The user's pulley clamps on this part: it needs an 8 h7 end reaching 28 mm ahead of the mounting face, with a flat 25 mm long and 7 mm over the flat, and carries 5 N m at 50 rpm with 20 N across the middle of that end and 15 N along it. Behind the face it runs in a ball bearing (8 mm bore) from −1 to 4 mm and a bronze bush (5 mm bore) from 30 to 35 mm, with a thrust washer's face at 29.5 mm. Between them a gear with a 10 mm bore and a 3 mm keyway sits from 8.5 to 20.5 mm, is slid on from behind and pushes sideways with 333 N; make 20,000 a year, for open air indoors at the front end.

Torque leaves through the flat, which is the weakest section: about 0.9 × 5,000 / 4³ = 70 MPa. Hardened 42CrMo4 has ample reserve and resists marking by set screws. The shaft is turned, milled, hardened and ground, then blackened against rust.

A 12 mm collar, 2 mm thick, stops the gear at 8.5 mm. The gear's seat is 10.02 mm for 7 mm and 9.98 mm behind that. The key slot is 10 mm long and 1.8 deep, and reaches back past the press length. The gear finds its key 2.5 mm before the press begins, while it can still be turned. A 9.6 mm groove behind it takes a circlip.

The bearing seat is 8.005 mm and the bush journal 4.97. The shoulder at 29.3 mm leaves 0.2 mm of end play to the washer. Flat and key slot face the same way.

The model, in build123d:

```python
"""Output shaft. The flat and the keyway both face +X."""

import math
from build123d import *

CASE_L = 33
LEAD_IN = 0.3
OUTPUT_WHEEL_W = 8.5
OUTPUT_SEAT_D = 10
PRESS = 0.02  # interference of a ground or sized part in its bore
SLIDE = 0.02  # play on the lead of a seat, where a part stands square and can still be turned
OUTPUT_PRESS_L = 7  # the output wheel is on its key before it reaches this length of its seat
HUB_L = 3.5
BEARING_688 = (8, 16, 5, 10.6)
BUSH_BORE = 5
WASHER_T = 0.5
KEY_W = 3
KEY_L = 10
KEY_IN_SHAFT = 1.8
CLIP_GROOVE_D = 9.6
CLIP_GROOVE_W = 1.1
BUSH_TOP_AT, OUTPUT_BEARING_AT = 8, -1
RELIEF_DEPTH = 0.5
PLATE_T = 3
PLATE_AT = CASE_L - PLATE_T
SHAFT_D, SHAFT_L, FLAT_L, OVER_FLAT = 8, 28, 25, 7
CENTRE_D, CENTRE_SINK_D, CENTRE_DEPTH = 1.6, 2.5, 3
JOURNAL_PLAY = 0.03
REAR_JOURNAL_L = 5.5
JOURNAL_D = BUSH_BORE - JOURNAL_PLAY
UNDERCUT_W, UNDERCUT_DEPTH = 0.8, 0.15  # grinding relief at a shoulder
END_PLAY = 0.2
OUTPUT_COLLAR_D = 12
OUTPUT_COLLAR_L = 2
CLIP_LAND = 1.5
SHAFT_PLAY, BEARING_PRESS = 0.01, 0.005  # h7 on the shaft end, k5 under a ball bearing
GEARS_AT = BUSH_TOP_AT + WASHER_T
SHOULDER_AT = PLATE_AT - WASHER_T - END_PLAY
CLIP_AT = GEARS_AT + OUTPUT_WHEEL_W + HUB_L
KEY_AT = (GEARS_AT + CLIP_AT) / 2


def turned(points):
    """A solid of revolution about Z, from its half section as (diameter, z)."""
    with BuildPart() as solid:
        with BuildSketch(Plane.XZ):
            Polygon([(d / 2, z) for d, z in points], align=None)
        revolve(axis=Axis.Z)
    return solid.part


OUTPUT_SHAFT = (-SHAFT_L, [
    (SHAFT_D - SHAFT_PLAY, OUTPUT_BEARING_AT - RELIEF_DEPTH, True),
    (BEARING_688[0] + BEARING_PRESS, OUTPUT_BEARING_AT + BEARING_688[2], True),
    (OUTPUT_SEAT_D, GEARS_AT - OUTPUT_COLLAR_L, False),
    (OUTPUT_COLLAR_D, GEARS_AT, False),
    (OUTPUT_SEAT_D + PRESS, GEARS_AT + OUTPUT_PRESS_L, True),
    (OUTPUT_SEAT_D - SLIDE, CLIP_AT + CLIP_GROOVE_W + CLIP_LAND, True),
    (SHAFT_D, SHOULDER_AT, False),
    (JOURNAL_D, SHOULDER_AT + REAR_JOURNAL_L, True)])


def shaft_profile(shaft, extra=0):
    """The outline as (diameter, z), chamfered at each free corner; extra is grinding stock on the diameter."""
    start, steps = shaft
    sizes = [0] + [d for d, _, _ in steps] + [0]
    points = []
    for k, (d, end, ground) in enumerate(steps):
        size, lead = d + extra * ground, LEAD_IN + extra * ground / 2
        points += [(d - 2 * LEAD_IN, start), (size, start + lead)] if sizes[k] < d - LEAD_IN else [(size, start)]
        points += [(size, end - lead), (d - 2 * LEAD_IN, end)] if sizes[k + 2] < d - LEAD_IN else [(size, end)]
        start = end
    return points


def undercuts(shaft):
    """The relief at each shoulder of a ground step, as (diameter of its floor, from, to)."""
    start, steps = shaft
    sizes = [0] + [d for d, _, _ in steps] + [0]
    grooves = []
    for k, (d, end, ground) in enumerate(steps):
        if ground and sizes[k] > d + LEAD_IN:
            grooves.append((d - 2 * UNDERCUT_DEPTH, start, start + UNDERCUT_W))
        if ground and sizes[k + 2] > d + LEAD_IN:
            grooves.append((d - 2 * UNDERCUT_DEPTH, end - UNDERCUT_W, end))
        start = end
    return grooves


def groove(d, start, end):
    return turned([(d, start), (d + 2, start), (d + 2, end), (d, end)])


def sink_depth(mouth, hole):
    """Of a centre's 60 degree cone."""
    return (mouth - hole) / 2 / math.tan(math.radians(30))


def centre_hole(mouth, way):
    depths = [(0, 0), (CENTRE_SINK_D, 0), (CENTRE_D, sink_depth(CENTRE_SINK_D, CENTRE_D)), (CENTRE_D, CENTRE_DEPTH), (0, CENTRE_DEPTH + 0.3 * CENTRE_D)]
    return turned([(d, mouth + way * z) for d, z in depths])


def shaft_blank(shaft):
    points = shaft_profile(shaft)
    with BuildPart() as blank:
        add(turned([(0, points[0][1]), *points, (0, points[-1][1])]))
        for relief in undercuts(shaft):
            add(groove(*relief), mode=Mode.SUBTRACT)
        add(centre_hole(points[0][1], 1), mode=Mode.SUBTRACT)
        add(centre_hole(points[-1][1], -1), mode=Mode.SUBTRACT)
    return blank.part


with BuildPart() as shaft:
    add(shaft_blank(OUTPUT_SHAFT))
    add(groove(CLIP_GROOVE_D, CLIP_AT, CLIP_AT + CLIP_GROOVE_W), mode=Mode.SUBTRACT)
    with Locations((OVER_FLAT - SHAFT_D / 2, 0, -SHAFT_L)):
        Box(SHAFT_D, SHAFT_D, FLAT_L, align=(Align.MIN, Align.CENTER, Align.MIN), mode=Mode.SUBTRACT)
    with BuildSketch(Plane.YZ.offset(OUTPUT_SEAT_D / 2 - KEY_IN_SHAFT)):
        with Locations((0, KEY_AT)):
            SlotOverall(KEY_L, KEY_W, rotation=90)
    extrude(amount=KEY_W, mode=Mode.SUBTRACT)

result = shaft.part
```
